A pool robot must hold suction under its floor while it works, and let its water out when it is lifted from the pool. This part is the valve for one drain opening.

- The floor plate is 2.5 mm thick and lies 19 mm above the pool floor.
- The opening is 48 mm across. Four spokes, 4 mm wide, carry a 14 mm hub with a 5 mm hole in its middle.
- The valve works from below: suction above the plate closes it, and up to 220 mm of water above it must open it.
- The plate's nearest edge is 38 mm from the hole's middle.
- It is fitted by hand from below, without tools, and can be replaced.
- Chlorinated or salted water, with sand.
- 200,000 a year, two in each robot.

The valve has to close by suction and open by a little water, so a soft disc that bends is enough, with no hinge or spring. EPDM stands chlorine, and the disc is compression moulded from a slug.

At 65 mm across it laps the plate by 8.5 mm all round the 48 mm opening. It is 1.6 mm thick near the middle and thins to 1 mm at the edge, so the rim sags first. On the 48 mm circle, 220 mm of water weighs about 4 N.

A 5 mm stem fills the hub's hole and is as long as the plate is thick. Its 6.4 mm bulb snaps through and holds the disc; the cone above the bulb leads it in. The bulb is soft enough to strip from the mould's core, so the tool needs no slide.

The part in build123d (millimetres):

```python
"""Drain disc. z = 0 lies on the floor plate's underside, 19 above the pool floor; the stem points up."""

from build123d import *

PLATE_T = 2.5
DISC_D = 65
DISC_T = 1.6
STEM_D = 5


def stud(d, grip):
    """Outline of a rubber stud with a bulb, from z = 0 up."""
    return [(d / 2, 0), (d / 2, grip), (d / 2 + 0.7, grip), (d / 2 + 0.7, grip + 0.6), (d / 4, grip + 3.5), (0, grip + 3.5)]


with BuildPart() as disc:
    with BuildSketch(Plane.XZ):
        Polygon((0, -DISC_T + 0.8), (1.2, -DISC_T + 0.8), (1.5, -DISC_T), (8, -DISC_T), (DISC_D / 2, -1), (DISC_D / 2, 0), *stud(STEM_D, PLATE_T), align=None)
    revolve(axis=Axis.Z)

result = disc.part
```
